A freezer box's tray needs an orange skin that closes its corners, protects the cut rims from meltwater and slides on a rack shelf. The bare tray is 131.09 mm square outside, with walls 0.8 mm thick from 0.12 to 50.65 mm above the finished underside. A hinge strip already covers its rear wall, 0.12 mm proud, and must be free to bend from 50.52 mm up. A cloth inner hinge, glued on after the skin, covers the rear wall's cut rim and 13 mm down inside. Inside, 129.25 mm must remain between the covered faces; outside, the lid's side skirts stand 65.945 mm from the centre and its front skirt 66.085 mm. Both side walls have a drain 24.5 mm long through the bottom edge, up to 3.4 mm high, which must stay open. It meets -196 °C, frost and 70% ethanol, and 200,000 are made yearly.

Room is about a tenth of a millimetre a layer, so the skin is thin card of 0.1 mm on 0.02 mm of glue. It is coated orange, die-cut flat with both drains, then rolled up the walls.

The front and sides turn over the rim and 13 mm down inside, which covers the cut edge. The rear panel has no turn-in and stops at 50.32 mm, so the hinge can bend.

Each side wall sends a 12 mm lap round the corner on to the front and rear, tying the walls together. On the front the laps lie on top of the paper, since a folded wall can't step over a lap beneath it. That brings the face to 65.785 mm and leaves 0.3 mm to the front skirt. The heels and turn-ins are mitred with 0.06 mm to spare on each side, so neighbouring panels close without colliding.

The model, in FreeCAD:

```python
"""Base wrap."""

import FreeCAD as App
import Part
from FreeCAD import Vector

BOARD = 0.8  # white-lined chipboard of base and lid: the thickest that leaves the vials their width and the lid its play
PAPER = 0.1  # wraps, hinge strip and the cloth of the inner hinge
STRIP = 0.25  # solid divider card, grain upright: the thickest that leaves ten standard cells in a row
GLUE = 0.02  # under all paper
SKIN = PAPER + GLUE
CELLS = 10
CELL = 12.7  # standard cryovial hole, clear between strips and from a strip to the turn-in
PITCH = CELL + STRIP
CORNER = 0.5  # radius of the upright corners
HEEL = 1.0  # inside radius of a wrap round the floor or top; it bridges the board's fold as it would an open score
FOOT = PAPER + HEEL  # where that radius ends
TUCK = 0.15  # inside radius of the paper over a cut edge of board
TURN_IN = 13
MARGIN = 0.1  # between a lap and the folds above and below it
MITRE = 0.06  # each wall of a wrap ends so far short of the corner's diagonal
LAP_TAPER = 2  # a lap's foot rises so much toward its end
INSIDE = CELLS * PITCH - STRIP  # between the turn-ins
DEPTH = 50  # clear height of the standard cryobox
SEAT = 0.15  # between the rear rim and the lid's top, room for the inner hinge
FLOOR = SKIN + BOARD
RIM = FLOOR + DEPTH - SEAT
BASE_HALF = INSIDE / 2 + SKIN + BOARD  # to the outside of the board
LAP = 12  # on top of the front's paper and the hinge strip, since a folded wall can't step over a lap under it
DRAIN_LENGTH, DRAIN_HEIGHT, DRAIN_RADIUS = 24.5, 3.4, 2.4  # it reaches as far into the floor as up the wall

ORIGIN = Vector(0, 0, 0)
X, Y, Z = Vector(1, 0, 0), Vector(0, 1, 0), Vector(0, 0, 1)


class Tray:
    """Sizes of a square tray that lies on its floor or top."""

    def __init__(self, half, board, height):
        self.half, self.board, self.height = half, board, height
        self.flat = half + GLUE - HEEL  # where the wrap's heel begins
        self.end = half - CORNER  # where an upright corner begins
        self.head = height - PAPER - TUCK  # where the wrap turns over the rim


BASE = Tray(BASE_HALF, BOARD, RIM)
LAP_FOOT = FOOT + MARGIN
BASE_LAP = (SKIN, (CORNER + GLUE, 90), LAP)
REAR_RUNS = ((HEEL + SKIN, 90), BASE.head - 2 * MARGIN - FOOT - SKIN)


def prism(points, way):
    """The polygon through these points, extruded."""
    return Part.Face(Part.makePolygon(points + points[:1])).extrude(way)


def folded(start, heading, runs, thickness=PAPER):
    """Section of a folded sheet, along its left face. A run is a length, or a fold (radius, degrees to the left)."""
    at, way = Vector(*start), Vector(*heading)
    right = Vector(way.y, -way.x, 0)
    edges = [Part.makeLine(at, at + right * thickness)]
    for run in runs:
        if isinstance(run, tuple):
            radius, angle = run
            centre = at - right * radius
            middle = App.Rotation(Z, angle / 2).multVec(right)
            last = App.Rotation(Z, angle).multVec(right)
            for r in (radius, radius + thickness):
                edges.append(Part.Arc(centre + right * r, centre + middle * r, centre + last * r).toShape())
            at, way, right = centre + last * radius, App.Rotation(Z, angle).multVec(way), last
        else:
            to = at + way * run
            for shift in (ORIGIN, right * thickness):
                edges.append(Part.makeLine(at + shift, to + shift))
            at = to
    edges.append(Part.makeLine(at, at + right * thickness))
    return Part.Face(Part.Wire(Part.sortEdges(edges)[0]))


def band(start, heading, runs, width, thickness=PAPER):
    """That section in the XZ plane, so wide along y."""
    section = folded(start, heading, runs, thickness).rotated(ORIGIN, X, 90)
    return section.translated(Vector(0, -width / 2, 0)).extrude(Vector(0, width, 0))


def wall_runs(tray):
    """A wall of a wrap, tight on its board: round the heel, up, across the cut edge and down inside."""
    return (HEEL, 90), tray.head - FOOT, (TUCK, 90), tray.board + 2 * GLUE - 2 * TUCK, (TUCK, 90), TURN_IN - PAPER - TUCK


def notch(tray, seam):
    """Points (y, z) round what a wall of a wrap leaves free for a lap."""
    out, top = tray.half + tray.board, tray.head - MARGIN / 2
    return [(out, FOOT), (out, top), (tray.end - seam, top), (tray.end - seam, FOOT + LAP_TAPER), (tray.end, FOOT)]


def wrap_wall(tray, runs, seam=0):
    """A wall of a wrap on the +x side. Its heel and its rim are mitred, and close the corners under and over the laps."""
    out = tray.half + tray.board
    room = prism([Vector(tray.half - tray.board / 2, y, z) for y, z in notch(tray, seam)], Vector(tray.board, 0, 0))
    low = -tray.height
    wedge = prism(
        [Vector(MITRE, 0, low), Vector(out + MITRE, -out, low), Vector(out + MITRE, out, low)],
        Vector(0, 0, 3 * tray.height),
    )
    wall = band((tray.flat, PAPER, 0), (1, 0, 0), runs, 2 * out).common(wedge)
    return wall.cut(room).cut(room.mirror(ORIGIN, Y)).removeSplitter()


def wrap_laps(tray, runs):
    """The two laps of a wall on the +x side."""
    tip = tray.end - runs[-1]
    section = folded((tray.half + GLUE, tray.end, 0), (0, 1, 0), runs)
    lap = section.translated(Vector(0, 0, LAP_FOOT)).extrude(Vector(0, 0, tray.head - MARGIN - LAP_FOOT))
    taper = prism(
        [Vector(tip, 0, LAP_FOOT), Vector(tray.end, 0, LAP_FOOT), Vector(tip, 0, LAP_FOOT + LAP_TAPER)],
        Vector(0, 2 * tray.half, 0),
    )
    lap = lap.cut(taper)
    return Part.makeCompound([lap, lap.mirror(ORIGIN, Y)])


def drains():
    """The room of both drain slots, across the bottom edges of the side walls."""
    length, height = DRAIN_LENGTH, DRAIN_HEIGHT
    across = Part.makeBox(length, 4 * height, 2 * height, Vector(-length / 2, -2 * height, -height))
    across = across.makeFillet(DRAIN_RADIUS, [e for e in across.Edges if e.BoundBox.YLength > height])
    upright = Part.makeBox(length, 2 * height, 4 * height, Vector(-length / 2, -height, -2 * height))
    upright = upright.makeFillet(DRAIN_RADIUS, [e for e in upright.Edges if e.BoundBox.ZLength > height])
    slot = across.common(upright)
    return [slot.translated(Vector(0, side * (BASE_HALF + SKIN), 0)) for side in (-1, 1)]


floor = Part.makeBox(2 * BASE.flat, 2 * BASE.flat, PAPER, Vector(-BASE.flat, -BASE.flat, 0))
rear = wrap_wall(BASE, REAR_RUNS, seam=LAP + MITRE)  # on the hinge strip, between the laps
wall = wrap_wall(BASE, wall_runs(BASE))
walls = [wall.rotated(ORIGIN, Z, angle) for angle in (90, 180, 270)]  # front and sides
both_laps = wrap_laps(BASE, BASE_LAP)
laps = [both_laps.rotated(ORIGIN, Z, angle) for angle in (90, 270)]
wrap = floor.multiFuse([rear] + walls + laps).removeSplitter()
for drain in drains():
    wrap = wrap.cut(drain)

result = wrap.removeSplitter()
Part.show(result)
```
